- A pressed steel door, 1.5 mm thick, has one edge without a flange. This part keeps that edge straight and anchors the door's earth strap.
- Each inverter has two such doors, one above the other, with their open edges facing and their hinges on the same side: 100,000 parts a year.
- Datum: the door's open edge, its inner face, and the middle of the box opening.
- Seal: 6 mm foam lies 6.25 to 16.25 mm from the edge. It closes to 3.8 mm at the fixings, which are about 390 mm apart, and must stay below 4.5 mm between them.
- Room: the box opening starts 17.25 mm from the edge and is 352 mm wide; 24 mm is free behind the door's inner face, but only 20.5 mm behind the upper door where the DC switch stands, from 132 mm off the middle outward on the side away from the hinges.
- Swing: the hinge pin is 200.25 mm from the middle and 19.5 mm behind the inner face. On that side a rubber strip, 0.8 mm thick, covers the opening's edge.
- Earth strap: about 5 mm thick, arriving from the hinges. Its M5 lug, 10 mm wide, sits 70 mm from the middle and 12 mm behind the inner face. The door swings 146°, and the crimp must not flex.

Foam pushes the door outward where nothing holds it, so the edge needs depth. A flat strip 20 mm wide has 20 × 1.5³ / 12 = 5.6 mm⁴; a 20 × 20 mm angle has about 2,200. The foam's squeeze at mid-span is still to be tested.

The angle is stamped from 1.5 mm DC01, the door's own gauge, so its foot spot-welds to the skin. It is 334 mm long, which leaves 9 mm at each end of the 352 mm opening while the door is shut.

Two gaps set this length and the shape of the leg. When the door swings, the leg's end passes 33.25 mm from the hinge pin, and the rubber strip reaches out to √(24.25² + 15.7²) + 0.8 = 29.7 mm, so about 3.5 mm is left. A piece of 340 mm would leave 0.6 mm. In front of the DC switch a 20 mm leg would leave 0.5 mm. Bends and welds can use up gaps as small as these. So the leg is cut down to 17 mm toward both ends, which leaves 3.5 mm there too. The cut starts 128 mm off the middle and reaches its full depth at 131 mm, through a 3 mm radius; the switch starts at 132 mm. With a 17 mm leg the angle still has about 1,400 mm⁴, and near its ends the foam bends it less.

The leg also takes the strap. A 6.4 mm hole holds a press-in M5 nut, since 1.5 mm of sheet has under two turns of thread. Two slots 50 mm further out take a cable tie, so the strap bends beyond the tie and not at the crimp.

Holes and slots are repeated at both ends. Turned end for end, the same piece then fits either door with its strap toward the hinges.

The model, in FreeCAD:

```python
"""Door stiffener. An angle along a door's open edge; its leg takes the earth strap's lug and tie.

x = 0 is the middle of the box opening, z = 0 the door's inner face, with z into the box.
y = 0 is the leg's outer face, 27.25 from the door's open edge; y runs away from that edge.
"""

import math

import FreeCAD as App
import Part
from FreeCAD import Vector


def row(middle, pitch, count):
    return [middle + pitch * (k - (count - 1) / 2) for k in range(count)]


def grid(across, up):
    return [(a, b) for b in up for a in across]


CLINCH_HOLE = {4: 5.4, 5: 6.4}
DOOR_T = 1.5
STIFFENER_L = 334  # its end swings past the rubber strip on the opening's edge
STIFFENER_FOOT = 20
STIFFENER_LEG = 20
LOW_LEG, LOW_FROM = 17, 128  # toward its ends the leg is lower, to clear the DC switch
STRAP_AT = (70, 12)
STRAP_TIE_OFF, TIE_SLOT, TIE_SLOT_PITCH = 50, (7, 2.5), 7  # the strap is tied through two slots, so that its crimp never flexes


def discs(spots, d):
    return [Part.makeCylinder(d / 2, DOOR_T, Vector(x, 0, z), Vector(0, 1, 0)) for x, z in spots]


def slot(x, z, length, width):
    r = width / 2
    h = length / 2 - r
    a, b = Vector(x - h, 0, z - r), Vector(x + h, 0, z - r)
    c, d = Vector(x + h, 0, z + r), Vector(x - h, 0, z + r)
    outline = Part.Wire([
        Part.makeLine(a, b),
        Part.Arc(b, Vector(x + h + r, 0, z), c).toShape(),
        Part.makeLine(c, d),
        Part.Arc(d, Vector(x - h - r, 0, z), a).toShape(),
    ])
    return Part.Face(outline).extrude(Vector(0, DOOR_T, 0))


def folded(x, foot, leg, thickness, radius):
    """Section of a bent sheet, from its outside sizes and its inside radius."""
    c = radius + thickness  # centre of the bend, and its outside radius
    outer = c - c * math.cos(math.pi / 4)
    inner = c - radius * math.cos(math.pi / 4)
    p = [Vector(x, y, z) for y, z in [
        (foot, 0), (c, 0), (0, c), (0, leg),
        (thickness, leg), (thickness, c), (c, thickness), (foot, thickness),
    ]]
    return Part.Face(Part.Wire([
        Part.makeLine(p[0], p[1]),
        Part.Arc(p[1], Vector(x, outer, outer), p[2]).toShape(),
        Part.makeLine(p[2], p[3]),
        Part.makeLine(p[3], p[4]),
        Part.makeLine(p[4], p[5]),
        Part.Arc(p[5], Vector(x, inner, inner), p[6]).toShape(),
        Part.makeLine(p[6], p[7]),
        Part.makeLine(p[7], p[0]),
    ]))


section = folded(-STIFFENER_L / 2, STIFFENER_FOOT, STIFFENER_LEG, DOOR_T, DOOR_T)
angle = section.extrude(Vector(STIFFENER_L, 0, 0))

holes = discs(grid(row(0, 2 * STRAP_AT[0], 2), [STRAP_AT[1]]), CLINCH_HOLE[5])
tie_spots = grid(row(0, 2 * (STRAP_AT[0] + STRAP_TIE_OFF), 2), row(STRAP_AT[1], TIE_SLOT_PITCH, 2))
holes += [slot(x, z, *TIE_SLOT) for x, z in tie_spots]
# a slot about each end of the leg's edge cuts it down, and leaves a round corner
holes += [slot(x, STIFFENER_LEG, STIFFENER_L - 2 * LOW_FROM, 2 * (STIFFENER_LEG - LOW_LEG)) for x in row(0, STIFFENER_L, 2)]

result = angle.cut(Part.makeCompound(holes))
Part.show(result)
```
